This ring drives a robot's rubber track from inside. The belt wraps half round it, with its inner face at a radius of 76 mm and its cord 2.5 mm further out. Two rows of guide lugs, 17 mm high, leave a channel 26 mm wide; on its floor are half-round teeth, 2.5 mm high and 18 mm wide, at a pitch of 11.2 mm along the cord, and a continuous middle rib, 5 mm wide and 3 mm high. Spoked discs are fixed to both faces of the ring, 44.45 mm apart, by six M4 screws each on a 104 mm circle. The peak torque is 20 N m, in mud and gravel; one side faces the hull. 50 a year, two per robot.

At the cord's radius of 78.5 mm, a pitch of 11.2 mm gives 44 grooves. With some 20 of them engaged, the 255 N of peak belt pull is about 13 N a tooth. The pressure on a flank, 11 mm long beside the rib's groove and 2.5 mm high, is about 0.5 MPa, so HDPE is strong enough, and it neither rusts nor needs a coating.

The ring is turned from thick tube. Its land is 24.5 mm wide, 0.75 mm clear of the lugs on each side. On both sides it drops to smooth shoulders at a 57.5 mm radius, 1.5 mm under the lugs' tips. A turned groove, 7 mm wide and 3 mm deep, takes the rib.

The tooth grooves are 5.56 mm across, so an end mill plunges them along the axis. They run out of the land toward the hull, which gives mud a way out, and stop 2.25 mm short of the outer edge. The 92 mm bore leaves 11.5 mm of wall for the M4 threads, 12 mm deep in each face.

The model, in CadQuery:

```python
"""Drive rim. Half of its grooves drive the belt's teeth at a time. They are open toward the hull, where mud leaves them"""

import cadquery as cq

PITCH = {2.5: 0.45, 3: 0.5, 4: 0.7, 5: 0.8, 6: 1, 8: 1.25}  # ISO coarse threads
TOOTH_W = 18
RIB_H = 3
RIB_GROOVE = 7
WHEEL_R, WHEEL_W, LAND_W, RIM_BORE_R = 76, 44.45, 24.5, 46
SHOULDER_R, IDLER_R = 57.5, WHEEL_R - RIB_H  # the lugs pass over the shoulders; IDLER_R is the floor of the rib's groove
GROOVES, GROOVE_D, GROOVE_END = 44, 5.56, TOOTH_W / 2 + 1  # across the drive rim's land, for the belt's teeth
RIM_SCREW_R = 52


def tapped_hole(points, d, depth):
    """A thread at its major diameter, and the tap drill's hole below it."""
    pitch = PITCH[d]
    return points.cboreHole(round(d - pitch, 1), d, depth, depth + 2 * pitch)


def rim(land_r):
    """The land runs between the rows of lugs, which pass over its smooth shoulders."""
    ring = (
        cq.Workplane("XY")
        .cylinder(WHEEL_W, SHOULDER_R)
        .cylinder(LAND_W, land_r)
        .cut(cq.Workplane("XY").cylinder(WHEEL_W + 2, RIM_BORE_R))
    )
    for face in (">Z", "<Z"):
        ring = tapped_hole(ring.faces(face).workplane(origin=(0, 0, 0)).polarArray(RIM_SCREW_R, 0, 360, 6), 4, 12)
    return ring


rib_groove = cq.Workplane("XY").circle(WHEEL_R + 1).circle(IDLER_R).extrude(RIB_GROOVE / 2, both=True)
grooves = (
    cq.Workplane("XY")
    .workplane(offset=GROOVE_END)
    .polarArray(WHEEL_R, 0, 360, GROOVES)
    .circle(GROOVE_D / 2)
    .extrude(-WHEEL_W)
)

result = rim(WHEEL_R).cut(rib_groove).cut(grooves)
```
